Two fans and two loudspeakers work through slots in a robot's curved rear shell. They need a common mount that stops hot air from flowing back inside.
- Datum: the flat plane on which all four sit, facing forward; heights from the fans' centres.
- Fans: 80 mm frame, 76 mm bore, 25 mm deep, holes 71.5 mm apart, at x ±45. Tapping screws 3.5 × 32.
- Loudspeakers: 66 mm frame, 58 mm cone, holes 53 mm apart, at x ±45 and 95 mm lower. Tapping screws 2.9 × 9.5. A card ring 1.2 mm thick seals each frame.
- The shell's inside is about 38 mm behind the plane at the fans and 53 mm at the loudspeakers, and curves both ways.
- No screws may show outside.
- 300 a year.

Four separate passages must end on a doubly curved wall. Folded sheet would need many joints, so this is one ABS moulding.

A plate of 178 × 177 × 3 mm carries the units. Behind it stand four tubes, with bores of 76 and 58 mm to match fans and cones. Their ends follow the shell's inside and are bonded to it, so each unit blows or sounds only through its own slots, and no screw shows.

The tubes need draft inside and out, 1 degree each. The longest is about 60 mm and loses some 2 mm of wall on the way, so the walls start at 3.7 mm and end at about 1.6 mm.

Each unit has four bosses with holes for tapping screws, 10 mm deep from the plate's front. A fan's screw reaches 7 mm into them. At the loudspeakers, small pads stand 1 mm proud, to keep the screws from bending the frame. If they were as high as the card ring is thick, 1.2 mm, the frame would land on them with no squeeze on its seal, and a slightly thin ring would leak. At 1 mm they leave 0.2 mm of squeeze.

The part in CadQuery (millimetres):

```python
"""Vent duct. On the vents' plane, with y the height from the floor."""

import math
import cadquery as cq

WALL = 3  # formed shells
GLUE = 0.1  # bond line between a shell and what is bonded into it
DRAFT = 3  # of the shells' sides at the seam
SEAM_Y = 10  # front and rear shell meet here
SLOT_Z = (178, 201)  # lidar slot between skirt and shells
SHELL_TOP = 1372
BODY_ROWS = [  # height, half width, depth ahead of the seam, fullness of the front; depth behind the seam
    (190, 297, 302, 2.08, 287), (265, 300, 303, 2.2, 290), (340, 298, 295, 2.5, 288), (460, 291, 312, 2.85, 283),
    (580, 283, 324, 2.97, 275), (740, 273, 320, 3.05, 262), (900, 263, 296, 3.1, 244), (1050, 256, 258, 3.1, 221),
    (1150, 248, 220, 3, 200), (1230, 235, 185, 2.9, 177), (1290, 210, 150, 2.8, 149), (1335, 177, 115, 2.7, 119),
    (1385, 114, 70, 2.6, 68)]
MOULD_DRAFT = 1
MOULD_R = 1.5  # inside corners between walls
ROOT_R = 0.6  # at the roots of bosses
VENT_X = 45  # fans and loudspeakers
VENT_Y = 184
FAN_Z = 1060
SPEAKER_Z = 965
FAN = (80, 25, 71.5, 76)  # standard 80 mm fan: frame, depth, hole pitch, bore
SPEAKER = (66, 33, 53, 58)  # frame, depth, hole pitch, cone
VENT_PLATE = (2 * VENT_X + FAN[0] + 8, FAN_Z - SPEAKER_Z + FAN[0] + 2, 3)
VENT_PLATE_Z = (FAN_Z + SPEAKER_Z) / 2 + 4
DUCT_WALL = 3.7  # at its tubes' roots
SPEAKER_SEAL = 1.2  # the card ring on its flange
SPEAKER_SQUEEZE = 0.2  # of that ring, before the frame lands on its pads


def row_at(z):
    """Half width, front depth, fullness and rear depth at a height, on smooth curves through the rows."""
    spans = [b[0] - a[0] for a, b in zip(BODY_ROWS, BODY_ROWS[1:])]
    rates = [[(v - u) / h for u, v in zip(a, b)] for a, b, h in zip(BODY_ROWS, BODY_ROWS[1:], spans)]
    slopes = [rates[0], *([(p * k + q * h) / (h + k) for p, q in zip(a, b)] for a, b, h, k in zip(rates, rates[1:], spans, spans[1:]))]
    slopes.append([2 * p - q for p, q in zip(rates[-1], slopes[-1])])
    k = min(max(sum(row[0] <= z for row in BODY_ROWS) - 1, 0), len(spans) - 1)
    h, t = spans[k], (z - BODY_ROWS[k][0]) / spans[k]
    return [(1 + 2 * t) * (1 - t) ** 2 * a + t * (1 - t) ** 2 * h * p + t * t * (3 - 2 * t) * b + t * t * (t - 1) * h * q
            for a, b, p, q in zip(BODY_ROWS[k], BODY_ROWS[k + 1], slopes[k], slopes[k + 1])][1:]


def skin_point(z, turn, side):
    """A point of the front (side -1) or rear (1) shell; turn runs from -90 at one seam to 90 at the other."""
    half, front, full, back = row_at(z)
    depth, n = (front, full) if side < 0 else (back, 2)
    s, c = math.sin(math.radians(turn)), math.cos(math.radians(turn))
    r = (abs(s) ** n + abs(c) ** n) ** (-1 / n)
    return cq.Vector((half - depth * r * c * math.tan(math.radians(DRAFT))) * r * s, SEAM_Y + side * depth * r * c, z)


def skin_plane(z, turn, side=1):
    """The plane that touches a shell there, with its z outward."""
    across = skin_point(z, turn + 0.1, side) - skin_point(z, turn - 0.1, side)
    upward = skin_point(z + 0.1, turn, side) - skin_point(z - 0.1, turn, side)
    return cq.Plane(skin_point(z, turn, side), across * -side, across.cross(upward) * -side)


def half_body(side, inset=0):
    """The solid inside one shell's outer face, or inset from it. It runs a little past the seam and both ends."""
    low, high, sections = SLOT_Z[1] - 6, SHELL_TOP + 8, []
    for step in range(0, 181, 5):
        z = low + (high - low) * (1 - math.cos(math.radians(step))) / 2  # closer together toward both ends
        points = []
        for turn in range(-96, 97, 8):
            at = skin_plane(z, turn, side)
            points.append(at.origin - cq.Vector(at.zDir.x, at.zDir.y, 0) * (inset / (1 - at.zDir.z ** 2)))
        sections.append(cq.Wire.assembleEdges([
            cq.Edge.makeSpline(points, parameters=list(range(len(points)))),
            cq.Edge.makeLine(points[-1], points[0])]))
    return cq.Solid.makeLoft(sections)


def vent_plane(z):
    """The face that carries the fans and loudspeakers, with its z toward the front."""
    return cq.Plane((0, VENT_Y, z), (1, 0, 0), (0, -1, 0))


def drafted(radius, height, slope=MOULD_DRAFT):
    """A boss or tube that hangs from z = 0 and narrows on its way down."""
    return cq.Solid.makeCone(radius, radius - height * math.tan(math.radians(slope)), height,
                             cq.Vector(0, 0, 0), cq.Vector(0, 0, -1))


def rooted(radius, height, root):
    """A boss or tube through the duct's plate, with a round root on the plate's back."""
    return (
        cq.Workplane()
        .circle(radius + root)
        .extrude(-VENT_PLATE[2])
        .union(cq.Workplane(obj=drafted(radius, height)))
        .edges("%CIRCLE")
        .edges(cq.selectors.RadiusNthSelector(1))  # where the boss leaves the plate
        .fillet(root)
        .val()
    )


def placed(shape, points):
    """Copies of a shape at points of the plate's face."""
    return cq.Workplane().pushPoints(points).eachpoint(lambda at: shape.moved(at))


duct = (
    cq.Workplane(origin=(0, VENT_PLATE_Z, 0))
    .rect(*VENT_PLATE[:2])
    .extrude(-VENT_PLATE[2])
    .edges("|Z")
    .fillet(6)
)
for z, (_, _, pitch, bore), boss, pilot in ((FAN_Z, FAN, 3.6, 2.8), (SPEAKER_Z, SPEAKER, 3, 2.3)):
    vents = [(x, z) for x in (-VENT_X, VENT_X)]
    screws = [(x + u, y + v) for x, y in vents for u in (-pitch / 2, pitch / 2) for v in (-pitch / 2, pitch / 2)]
    duct = duct.union(placed(rooted(bore / 2 + DUCT_WALL, 80, MOULD_R), vents))
    duct = duct.cut(placed(drafted(bore / 2, 80, -MOULD_DRAFT), vents))
    duct = duct.union(placed(rooted(boss, 10, ROOT_R), screws))
    if z == SPEAKER_Z:
        pads = cq.Workplane().pushPoints(screws).circle(3.4).circle(pilot / 2).extrude(SPEAKER_SEAL - SPEAKER_SQUEEZE)
        duct = duct.union(pads)
    duct = duct.cut(placed(drafted(pilot / 2, 10, -0.6), screws))

body = half_body(1, WALL + GLUE).moved(cq.Location(vent_plane(0)).inverse)
result = duct.intersect(cq.Workplane(obj=body))
```
